Two brackets, one along each side of a robot's forearm, carry the plate where the cable conduit enters. One also carries a circuit board. 600 a year, both alike if possible. Datum: the forearm's top, its centreline, and the bracket's middle along the arm.

- Forearm: two M4 threads 12 mm apart, 30 mm from the centreline, tightened from above.
- Connector plate: underside at height 177, on two M4 standoffs 16 mm long, 56 mm apart and 30 mm from the centreline.
- Board: 70 × 42 mm, centred at height 126, facing the centreline with its back 30 mm from it, on M3 standoffs at ±31 and ±17 mm.
- A motor mount 18 mm high starts 15 mm from the middle.
- The cover's inner face is 41.8 mm from the centreline at the bracket's top, and further out below.
- Someone pulling on the conduit puts 50 N sideways on each bracket at plate height.
- The plate and board are earthed through it.

A tall flat wall with a foot and a shelf is a channel with two bends, so it is laser cut from 3 mm mild steel and bent. Steel also takes clinched standoffs and conducts to earth.

The web's outside stands 40 mm from the centreline, and 18 mm flanges turn inward at both ends. The foot is 26 mm long to pass the motor mount. From height 25 to 85 the web widens to 80 mm, which carries the board and the widely spaced standoffs.

The foot is the weak section, and its two screw holes leave 17 mm of its length: 17 × 3² / 6 = 25.5 mm³. If the plate keeps the tops upright, it sees half of 50 N × 177 mm, or 174 MPa, under the steel's 235 MPa yield. If the tops could tip freely it would be 347 MPa, and the foot would bend. So the bracket bears the pull only with the plate screwed down on both tops.

The shelf at height 164 has two extra holes above the foot's screws for the driver. The board would stand in the driver's way, so it goes on after these screws are tight. A 44 mm square window opens the web behind the board. Holes are drilled after bending to hold their positions, and the bracket is zinc plated.

The model, in build123d:

```python
"""Harness bracket. A channel with its web's outside on y = 0 and both flanges toward -y."""

from build123d import *

CLEAR = {3: 3.4, 4: 4.5, 5: 5.5, 6: 6.6, 8: 9, 10: 11}


def both_sides(xs, y):
    return [(x, side * y) for x in xs for side in (-1, 1)]


ARM_TOP = 246
COVER_STEP_Z = 426
DECK_T = 3
DECK_Z = COVER_STEP_Z - DECK_T
DECK_STANDOFF_D, DECK_STANDOFF_L = 7.1, 16  # M4, clinched into the brackets
BRACKET_Y = 40
BRACKET_T = 3
BRACKET_BEND = 3
BRACKET_FLANGE = 18
BRACKET_H = DECK_Z - DECK_STANDOFF_L + BRACKET_T - ARM_TOP
BRACKET_FOOT_L, BRACKET_TOP_L, BRACKET_WAIST, BRACKET_SHOULDER = 26, 80, 25, 85
BRACKET_HOLE_Y, BRACKET_FOOT_HOLES, BRACKET_TOP_HOLES = 30, (-6, 6), (-28, 28)
BRACKET_WINDOW = (44, 44, 128, 6)  # width, height, middle and corner
STANDOFF_D = 4.2
ARM_BOARD_Z = 372
ARM_BOARD_HOLES = both_sides((-31, 31), 17)
DOWN = (Align.CENTER, Align.CENTER, Align.MAX)


def from_above(points, z):
    return [Location((x, y, z)) for x, y in points]


def plain_hole(d, depth):
    Cylinder(d / 2, depth, align=DOWN, mode=Mode.SUBTRACT)


BRACKET_STANDOFFS = [Location((x, 0, ARM_BOARD_Z - ARM_TOP + y), (-90, 0, 0)) for x, y in ARM_BOARD_HOLES]
BRACKET_FOOT_SCREWS = from_above([(x, BRACKET_HOLE_Y - BRACKET_Y) for x in BRACKET_FOOT_HOLES], BRACKET_T)
BRACKET_TOP_STANDOFFS = from_above([(x, BRACKET_HOLE_Y - BRACKET_Y) for x in BRACKET_TOP_HOLES], BRACKET_H)
BRACKET_DRIVER_HOLES = [Pos(Z=BRACKET_H - BRACKET_T) * screw for screw in BRACKET_FOOT_SCREWS]  # the driver's way to the foot's screws


def bracket_face(below=0, above=0):
    """The bracket seen square to its web, lengthened at each end to reach past the foot and the shelf."""
    half = [(BRACKET_FOOT_L / 2, -below), (BRACKET_FOOT_L / 2, BRACKET_WAIST), (BRACKET_TOP_L / 2, BRACKET_SHOULDER), (BRACKET_TOP_L / 2, BRACKET_H + above)]
    width, height, middle, corner = BRACKET_WINDOW
    with BuildSketch() as face:
        Polygon(*half, *[(-x, y) for x, y in half[::-1]], align=None)
        with Locations((0, middle)):
            RectangleRounded(width, height, corner, mode=Mode.SUBTRACT)
    return face.sketch


with BuildPart() as bracket:
    with BuildSketch(Plane.YZ) as section:
        Rectangle(BRACKET_FLANGE, BRACKET_H, align=(Align.MAX, Align.MIN))
        fillet(section.vertices().group_by(Axis.X)[-1], BRACKET_BEND + BRACKET_T)
        with Locations((-BRACKET_T, BRACKET_T)):
            RectangleRounded(2 * BRACKET_FLANGE, BRACKET_H - 2 * BRACKET_T, BRACKET_BEND, align=(Align.MAX, Align.MIN), mode=Mode.SUBTRACT)
    extrude(amount=BRACKET_TOP_L, both=True)
    extrude(Plane.XZ * bracket_face(1, 1), amount=2 * BRACKET_FLANGE, both=True, mode=Mode.INTERSECT)
    with Locations(*BRACKET_STANDOFFS):
        plain_hole(STANDOFF_D, BRACKET_T)
    with Locations(*BRACKET_FOOT_SCREWS):
        plain_hole(CLEAR[4], BRACKET_T)
    with Locations(*BRACKET_TOP_STANDOFFS, *BRACKET_DRIVER_HOLES):
        plain_hole(DECK_STANDOFF_D, BRACKET_T)

result = bracket.part
```
